We need the removable upper cover of a spraying drone's body. It keeps rain, pesticide and wash water (IP65) off the electronics, and stands in the sun all season.

Datum: body centre, at the height of the arm axes.
- Six 40 mm arms leave at 30°, 90° and so on. Each wears a rubber collar whose groove spans 153.2 to 156 mm from the centre and should close to 46 mm diameter. Its lips are 52 mm.
- The lower shell has twelve sides, its flats 156 mm out at the arms and 161 mm between them. Its rim lies 1.6 mm below datum. A 5 mm foam seal, 4.5 mm wide and reaching 2.5 mm outside those flats, wants a 3.2 mm gap.
- Six tabs at 0°, 60° and so on take M3 screws 10 mm up. Their faces are 158.6 mm out and lean in about 2°.
- Contents reach 52 mm up in the middle and 48 mm up at 125 mm out.

Make 2,000 a year.

Sun and spray decide the material: ASA keeps its colour and toughness outdoors without paint. At 2,000 a year it is injection-moulded, with a 2 mm wall.

The twelve-sided skirt follows the lower shell. It leans in 1 mm over 26 mm, about 2°, which both releases it from the mould and matches the screw tabs. Above 28 mm the sides slope inward to a crown of 850 mm radius, 64 mm high. That clears the electronics by about 10 mm in the middle and sheds water.

At the rim a flange, 2 mm thick, stands 2.5 mm outside the skirt. Wall and flange together give the foam its 4.5 mm land. Six half-round notches of 46 mm close in the collars' grooves, and the flange is cut back to 53 mm there so that it clears their lips.

The six 3.4 mm screw holes lie across the mould's draw, so they are drilled afterwards in a jig.

The model, in CadQuery:

```python
"""Canopy."""

import math
import cadquery as cq

ARM_ANGLES = [30 + 60 * k for k in range(6)]
GAP_ANGLES = [60 * k for k in range(6)]  # between the arms
CLEAR = {3: 3.4, 4: 4.5, 5: 5.5, 8: 8.4}  # clearance holes, by thread
SHELL_ARM, SHELL_GAP = 156, 161  # flats from the centre, at and between the arms
SHELL_WALL = 2
SHELL_SPLIT = 1.6
RIM_WIDE = 2.5
CANOPY_ROWS = [(0, SHELL_SPLIT), (1, 28), (34, 72)]  # inset, height
CANOPY_TOP, CROWN_R, CANOPY_BLEND = 64, 850, 10
TAB_SCREW_Z = 10
COLLAR_D = 52
COLLAR_GROOVE_D = 46


def body_plan(arm, gap, z=0):
    """Twelve sides: six face the arms, six the gaps between them."""
    half_side = 2 * arm - math.sqrt(3) * gap  # of a side that faces a gap
    radius = math.hypot(gap, half_side)
    turn = math.atan2(half_side, gap)
    corners = [math.radians(angle) + side * turn for angle in GAP_ANGLES for side in (-1, 1)]
    points = [(radius * math.cos(a), radius * math.sin(a)) for a in corners]
    return cq.Workplane("XY", origin=(0, 0, z)).polyline(points).close()


def shell_sections(rows, wall):
    """The plans of a shell's outside, or of a face that lies a wall further in."""
    (_, rim), (knee_inset, knee), (end_inset, end) = rows
    slope = math.atan2(end_inset - knee_inset, end - knee)
    rows = [
        (wall, rim - bool(wall)),
        (knee_inset + wall, knee - wall * math.tan(slope / 2)),
        (end_inset + wall * (1 / math.cos(slope) - math.tan(slope)), end - wall),
    ]
    return [body_plan(SHELL_ARM - inset, SHELL_GAP - inset, z).val() for inset, z in rows]


def canopy_form(wall=0):
    crown = cq.Workplane("XZ", origin=(0, 0, CANOPY_TOP - CROWN_R)).sphere(CROWN_R - wall)
    form = cq.Workplane(obj=cq.Solid.makeLoft(shell_sections(CANOPY_ROWS, wall), True)).intersect(crown)
    return form.edges().filter(lambda e: e.Center().z > 2).fillet(CANOPY_BLEND - wall)


def arm_notch():
    """Seat for a rubber collar, with a relief in the rim for its outer lip."""
    seat = cq.Workplane("YZ", origin=(SHELL_ARM - 8, 0, 0)).circle(COLLAR_GROOVE_D / 2).extrude(8)
    relief = cq.Workplane("YZ", origin=(SHELL_ARM, 0, 0)).circle((COLLAR_D + 1) / 2).extrude(8)
    return seat.union(relief)


def canopy_moulding():
    rim = (
        body_plan(SHELL_ARM + RIM_WIDE, SHELL_GAP + RIM_WIDE, SHELL_SPLIT)
        .extrude(SHELL_WALL)
        .edges("|Z")
        .fillet(CANOPY_BLEND)
    )
    moulding = canopy_form().union(rim).cut(canopy_form(SHELL_WALL))
    notch = arm_notch()
    for angle in ARM_ANGLES:
        moulding = moulding.cut(notch.rotate((0, 0, 0), (0, 0, 1), angle))
    return moulding


def tab_plane():
    """Where a canopy screw meets the skirt, facing out."""
    lean = math.atan2(CANOPY_ROWS[1][0], CANOPY_ROWS[1][1] - SHELL_SPLIT)
    return cq.Plane(
        origin=(SHELL_GAP - (TAB_SCREW_Z - SHELL_SPLIT) * math.tan(lean), 0, TAB_SCREW_Z),
        xDir=(math.sin(lean), 0, -math.cos(lean)),
        normal=(math.cos(lean), 0, math.sin(lean)),
    )


canopy = canopy_moulding()
screw_hole = cq.Workplane(tab_plane()).workplane(offset=1).circle(CLEAR[3] / 2).extrude(-SHELL_WALL - 2)
for angle in GAP_ANGLES:
    canopy = canopy.cut(screw_hole.rotate((0, 0, 0), (0, 0, 1), angle))

result = canopy
```
